Four supports carry a cargo drone's parachute container above the deck, with a cable and its plug underneath.

The container stands on a 6 mm aluminium plate, whose underside must be 55 mm above the deck. The deck is 2 mm aluminium. Both have 5.5 mm holes at the supports' centres: two pairs 304 mm apart, with 28 mm between the two of a pair, along the aircraft. The plate ends 11 mm beyond each support's centre, both outward and along the aircraft, and the supports shouldn't show past it.

Plate and container weigh 4.5 kg together, with their mass centre about 100 mm above the plate. Allow 3 g in any direction. The parachute's own pull goes straight to the frame by tapes.

The container must come off from above without opening the deck. 200 supports a year, out in the weather.

Fore and aft is the worst direction, since the supports of a pair stand only 28 mm apart. At 3 g the container pushes with 132 N, about 161 mm above the deck: 21 N m. Over 28 mm and two pairs, each support takes 132 x 161 / 28 / 2 = 380 N of push or pull. An M5 screw carries that with some 27 MPa.

So a plain round post is enough: 20 mm across and 55 long, turned from 6061-T6 bar. That diameter stays 1 mm inside the plate's edge, and gives the thin deck a broad foot to bear on.

Each end has its own M5 thread, 12 mm deep. One screw comes up through the deck and stays there; the other comes down through the plate, so the container lifts off while the posts remain. A single long bolt would have to be held from under the deck.

The ends are chamfered by 0.5 mm. Both are alike, so a post can't be fitted upside down.

The part in build123d (millimetres):

```python
"""Bridge post."""

from build123d import *

PITCH = {3: 0.5, 4: 0.7, 5: 0.8, 6: 1, 8: 1.25, 12: 1.75}
POST_D = 20
POST_H = 55
UP = (Align.CENTER, Align.CENTER, Align.MIN)
DOWN = (Align.CENTER, Align.CENTER, Align.MAX)
CUT = Mode.SUBTRACT
FLIP = Rot(180, 0, 0)


def drill(d, depth, places):
    with Locations(*places):
        Cylinder(d / 2, depth, align=DOWN, mode=CUT)


def tap(d, depth, places):
    drill(d, depth, places)
    drill(d - PITCH[d], depth + 2 * PITCH[d], places)


with BuildPart() as post:
    Cylinder(POST_D / 2, POST_H, align=UP)
    chamfer(post.edges().filter_by(GeomType.CIRCLE), 0.5)
    tap(5, 12, [Pos(0, 0, POST_H), FLIP])

result = post.part
```
